- Carries a press-on tyre on the hub of a heavy cart's driven wheel.
- Datum: the tyre's middle plane; outboard is positive.
- The tyre's steel band is 200 wide and has a 304.8 mm bore; it must hold by its press fit alone.
- The hub's seating face is at -25. From there a 139.94 mm spigot runs out to +84, and a 200 mm body lies inboard.
- Eight M12 threads in the seating face, on a 172 mm circle, the first at 22.5°.
- A gear case ends at -107.
- Loads: 62 kN on the tyre, 2,530 N·m at peak.
- It must come off the hub after years in wet and dust.
- 240 pieces a year.

At 240 a year a pattern pays, and a casting puts metal only where the load runs: a rim, and one web to the hub. Ductile iron stands the press fit and the shocks of door rails.

The rim is turned to 305.09 mm, 0.29 over the band's bore. It is 21.5 mm thick at its mouths and 27.5 at the web. That taper is also the draft of the two pockets, which start at 262 mm and narrow to 250, with 8 mm fillets at the web. The inboard pocket clears the hub's 200 mm body.

The web is 25 mm thick and lies from -25 to 0, so its middle is only 12.5 mm off the tyre's. Its 140 mm bore takes the weight on the spigot. The screws take the torque: 2,530 / 0.086 / 8 = 3.7 kN each. Two M10 threads through the web, on the same circle, are for jacking the core off. Rim, bore and web seats have stock for turning.

The model, in CadQuery:

```python
"""Wheel core. z runs outboard along the axle; the tyre's middle plane is at z = 315."""

import math
import cadquery as cq

HEAVY_PRESS = 0.09
CLEAR = {3: 3.4, 4: 4.5, 5: 5.5, 6: 6.6, 8: 9, 10: 11, 12: 13.5, 16: 17.5}


def polar(r, angle, centre=(0, 0)):
    return (centre[0] + r * math.cos(math.radians(angle)), centre[1] + r * math.sin(math.radians(angle)))


def bolt_circle(count, d, start=0, centre=(0, 0)):
    return [polar(d / 2, start + 360 * k / count, centre) for k in range(count)]


WHEEL_W = 200
WHEEL_X = 315
RIM_D = 305
HUB_D = 140
WEB_X, WEB_T = 290, 25
CORE_POCKET = (250, 262)  # at the web, at the rim
WHEEL_SCREWS, JACK_HOLES = bolt_circle(8, 172, 22.5), bolt_circle(2, 172)

inside, outside = WHEEL_X - WHEEL_W / 2, WHEEL_X + WHEEL_W / 2
rim_r = (RIM_D + HEAVY_PRESS) / 2
edge = 1

core = (
    cq.Workplane("XZ")
    .polyline([
        (HUB_D / 2, WEB_X + edge),
        (HUB_D / 2 + edge, WEB_X),
        (CORE_POCKET[0] / 2, WEB_X),
        (CORE_POCKET[1] / 2, inside),
        (rim_r - edge, inside),
        (rim_r, inside + edge),
        (rim_r, outside - edge),
        (rim_r - edge, outside),
        (CORE_POCKET[1] / 2, outside),
        (CORE_POCKET[0] / 2, WEB_X + WEB_T),
        (HUB_D / 2, WEB_X + WEB_T),
    ])
    .close()
    .revolve(360, (0, 0), (0, 1))
)
core = core.edges("%CIRCLE").filter(lambda e: abs(2 * e.radius() - CORE_POCKET[0]) < 0.1).fillet(8)

web = cq.Workplane("XY", origin=(0, 0, WEB_X + WEB_T))
core = core.copyWorkplane(web).pushPoints(WHEEL_SCREWS).hole(CLEAR[12], WEB_T)
core = core.copyWorkplane(web).pushPoints(JACK_HOLES).hole(10, WEB_T)

result = core
```
